- Job: the fixed ring of a crossed roller bearing that carries a robot's forearm.
- Datum is the rear face. The ring sits there on a gear housing, in a 131 mm register 6 mm deep, over an O-ring of 108 × 2.
- 54 rollers, 6 mm in diameter and 5.8 long, lie alternately crossed at 45 degrees on a 104 mm circle, 6.5 mm up. The inner ring is one piece, 103 mm across, and the rollers go in after it.
- 12 M5 bolts on 122 mm clamp ring and housing to the arm, with their heads on the front face. Four M4 screws enter 4.5 mm from the rear on the same circle, midway between bolts.
- A lip seal, 113 mm outside and 4 mm wide, goes in at the front.
- The housing has a 3.1 mm hole at radius 59.7, 4 mm deep, to set the ring's angle. It lies midway between two bolts. Seen from the front, the M4 screws are 30, 120, 210 and 300 degrees anticlockwise from it.
- Load: 159 Nm of tilt and 300 N across. Grease must not leak.
- Yearly need: 5,000.

Line contact under tilt calls for a hard raceway, so the ring is forged in 100Cr6, turned and drilled soft, then hardened, ground and blackened.

The rollers have to enter a closed pair of rings. Splitting this one would leave the fit of the raceway's two flanks to the joint between the halves. Instead a radial hole of 8.5 mm opens into the raceway. A roller turned to 45 degrees measures (6 + 5.8) × 0.707 = 8.3 mm, so it passes. A plug closes the hole afterwards. The hole cuts through both flanks, so the plug's end carries the vee across it, ground flush. The pin that holds the plug enters from the rear at radius 59.7 and stands out into the housing's hole, so it also sets the angle.

The ring is 17 mm high with a 105 mm bore. A relief groove at the bottom of the 90 degree vee lets the wheel finish both flanks. It leaves 1.8 mm of wall to the M5 holes, the thinnest place behind the raceway.

The part in CadQuery (millimetres):

```python
"""Outer ring."""

import math
import cadquery as cq

BREAK = 0.3  # chamfer of plain edges
LEAD_IN = 0.5  # chamfer of pilots and seats
ROOT = 0.5  # radius in turned corners
RELIEF_W, RELIEF_DEPTH = 1.1, 0.25  # groove beside a ground face
DRILL_POINT = 140
PILOT_PLAY = 0.01  # on the diameter, in the housing's register; both faces are ground
PITCH = {3: 0.5, 4: 0.7, 5: 0.8}
CLEARANCE = {4: 4.5, 5: 5.5}
RING_Z = 31  # height of the rear face in the whole gear; in this program that face is z = 0
RING_TOP_Z = 48
MOUNT_PCD, MOUNT_N, MOUNT_HOLE, MOUNT_START = 122, 12, CLEARANCE[5], 15
RING_D, RING_H = 131, RING_TOP_Z - RING_Z
ROLLER_D = 6
ROLLER_PCD = 104
RACE_UP = 6.5  # middle of the raceways above the outer ring's rear face
RACE_VEE = ROLLER_D * math.sqrt(2)  # from the rollers' circle to each vee's point, on the diameter
RING_BORE = 105
INNER_D = 103
PLUG_D = 8.5
PIN_D = 3
PIN_R = 59.7
PIN_IN = 13
REAR_M = 4
HOLD_N = 4
HOLD_START = 30
HOLD_THREAD_DEPTH = 6
MAIN_SEAL = (INNER_D, 113, 4)


def drilled_depth(m, thread_depth):
    """How deep the core hole of a blind thread is drilled at full diameter."""
    return thread_depth + 2 * PITCH[m]


def blind_hole(d, depth, m=None):
    """A blind hole above z = 0 that ends in the drill's point; with m, a thread of that depth below its core hole."""
    full = drilled_depth(m, depth) if m else depth
    thread = [(m / 2, 0), (m / 2, depth), (d / 2, depth)] if m else [(d / 2, 0)]
    tip = full + d / 2 / math.tan(math.radians(DRILL_POINT / 2))
    return (
        cq.Workplane("XZ")
        .polyline([(0, 0), *thread, (d / 2, full), (0, tip)])
        .close()
        .revolve(360, (0, 0, 0), (0, 1, 0))
    )


def tapped_hole(m, depth):
    return blind_hole(m - PITCH[m], depth, m)


def vee(face_d, z):
    """Points (r, z) of a 90 degree raceway in the bore of that diameter, rising in z."""
    point = ROLLER_PCD + RACE_VEE
    half, neck, floor = (point - face_d) / 2, point - RELIEF_W, point + 2 * RELIEF_DEPTH
    return [
        (face_d / 2, z - half),
        (neck / 2, z - RELIEF_W / 2),
        (floor / 2, z - RELIEF_W / 2),
        (floor / 2, z + RELIEF_W / 2),
        (neck / 2, z + RELIEF_W / 2),
        (face_d / 2, z + half),
    ]


d, seal_d, seal_z = RING_D - PILOT_PLAY, MAIN_SEAL[1], RING_H - MAIN_SEAL[2]
ring = (
    cq.Workplane("XZ")
    .moveTo(RING_BORE / 2 + BREAK, 0)
    .lineTo(d / 2 - LEAD_IN, 0)
    .lineTo(d / 2, LEAD_IN)
    .lineTo(d / 2, RING_H - BREAK)
    .lineTo(d / 2 - BREAK, RING_H)
    .lineTo(seal_d / 2 + LEAD_IN, RING_H)
    .lineTo(seal_d / 2, RING_H - LEAD_IN)
    .lineTo(seal_d / 2, seal_z + ROOT)
    .tangentArcPoint((seal_d / 2 - ROOT, seal_z), relative=False)
    .lineTo(RING_BORE / 2 + BREAK, seal_z)
    .lineTo(RING_BORE / 2, seal_z - BREAK)
    .polyline(vee(RING_BORE, RACE_UP)[::-1], includeCurrent=True)
    .lineTo(RING_BORE / 2, BREAK)
    .close()
    .revolve(360, (0, 0, 0), (0, 1, 0))
)

# mounting holes, chamfered at both ends
ring = (
    ring.copyWorkplane(cq.Workplane("XY", origin=(0, 0, RING_H)))
    .polarArray(MOUNT_PCD / 2, MOUNT_START, 360, MOUNT_N)
    .hole(MOUNT_HOLE)
    .faces("<Z or >Z")
    .edges(cq.selectors.RadiusNthSelector(0))
    .chamfer(BREAK)
)

# threads and pin hole in the rear face
thread = tapped_hole(REAR_M, HOLD_THREAD_DEPTH).val()
threads = (
    cq.Workplane("XY")
    .polarArray(MOUNT_PCD / 2, HOLD_START, 360, HOLD_N)
    .eachpoint(lambda loc: thread.moved(loc))
)
ring = ring.cut(threads).cut(blind_hole(PIN_D, PIN_IN + 1).translate((PIN_R, 0, 0)))

# for the loading plug; the countersink starts 1 mm outside the rim
ring = (
    ring.copyWorkplane(cq.Workplane("YZ", origin=(d / 2 + 1, 0, 0)))
    .pushPoints([(0, RACE_UP)])
    .cskHole(PLUG_D, PLUG_D + 2 * (LEAD_IN + 1), 90, depth=d / 2)
)

result = ring
```
